Rain must not blow in where a drone's arm leaves the hub under its cover. The cover has a notch 42.8 mm wide with straight sides, open at the bottom, which drops over a rubber collar on the arm. Please close what stays open below the collar.

Measure from the arm's axis, at the collar's middle. The collar is 44 mm across and 10 mm long, with a flat 20 mm below the axis. The floor, a plate edge with a foam ring, is 22.5 mm below. The cover's wall is 2 mm thick, and its inner face lies 0 to 1.8 mm outboard of the collar's middle. The cover comes off for service and goes back from above, so your part must stay behind on the floor. It bears no load. We use 900 a year.

A soft seal has to be larger than its gap. I cut the filler from 6 mm EPDM sheet, which at this volume needs only a simple knife.

It is 43.6 mm wide for the 42.8 mm notch, so each side is squeezed by 0.4 mm. Its upper edge follows the collar with the same 0.4 mm of overlap, and under the collar's flat it is 2.9 mm high in a gap of 2.5.

The filler is 17.5 mm high, so the two horns beside the collar end 5 mm below the axis. That is just past the point, 5.1 mm below it, from which the collar itself fills the notch. At a height of 14 mm a slit up to 1.1 mm wide and 3.4 mm high would stay open above each horn, and rain could blow in. Carried up to the axis they would thin to 0.2 mm and tear. As it is they are 0.8 mm wide at their tips; a trial cut must show that the knife leaves them whole.

With the cover off, the collar pushes the horns out by 0.4 mm, so their tips stand 0.8 mm outside the notch's sides, and the cover's square edge can catch them on its way down. I ask the cover's designer for a 1.5 mm chamfer at the notch's lower corners. It must lie below the floor, where it opens no gap.

Centred on the collar, the 6 mm thickness overlaps at least 1.2 mm of the cover's wall. The flat foot gives a face for glue on the foam ring.

The model, in FreeCAD:

```python
"""Notch filler. The arm's axis is x = y = 0, with y up and z outboard; z = 0 is the inboard face, 3 mm inboard of the collar's middle."""

import math

import FreeCAD as App
import Part
from FreeCAD import Vector

HUB_GAP = 45
COLLAR_D = 44
COLLAR_FLAT = 20
NOTCH_D = 42.8  # the cover squeezes each collar
FILLER_H, FILLER_T, FILLER_SQUEEZE = 17.5, 6, 0.4  # shuts the notch under a collar, up to where the collar fills it


def collar_outline(less=0.0):
    """Round, with a flat below."""
    r = COLLAR_D / 2 - less
    y = less - COLLAR_FLAT
    x = math.sqrt(r**2 - y**2)
    arc = Part.Arc(Vector(x, y, 0), Vector(0, r, 0), Vector(-x, y, 0))
    flat = Part.LineSegment(Vector(-x, y, 0), Vector(x, y, 0))
    return Part.Face(Part.Wire([arc.toShape(), flat.toShape()]))


width = NOTCH_D + 2 * FILLER_SQUEEZE
filler = Part.makeBox(width, FILLER_H, FILLER_T, Vector(-width / 2, -HUB_GAP / 2, 0))
filler = filler.cut(collar_outline(FILLER_SQUEEZE).extrude(Vector(0, 0, FILLER_T)))

result = filler
Part.show(result)
```
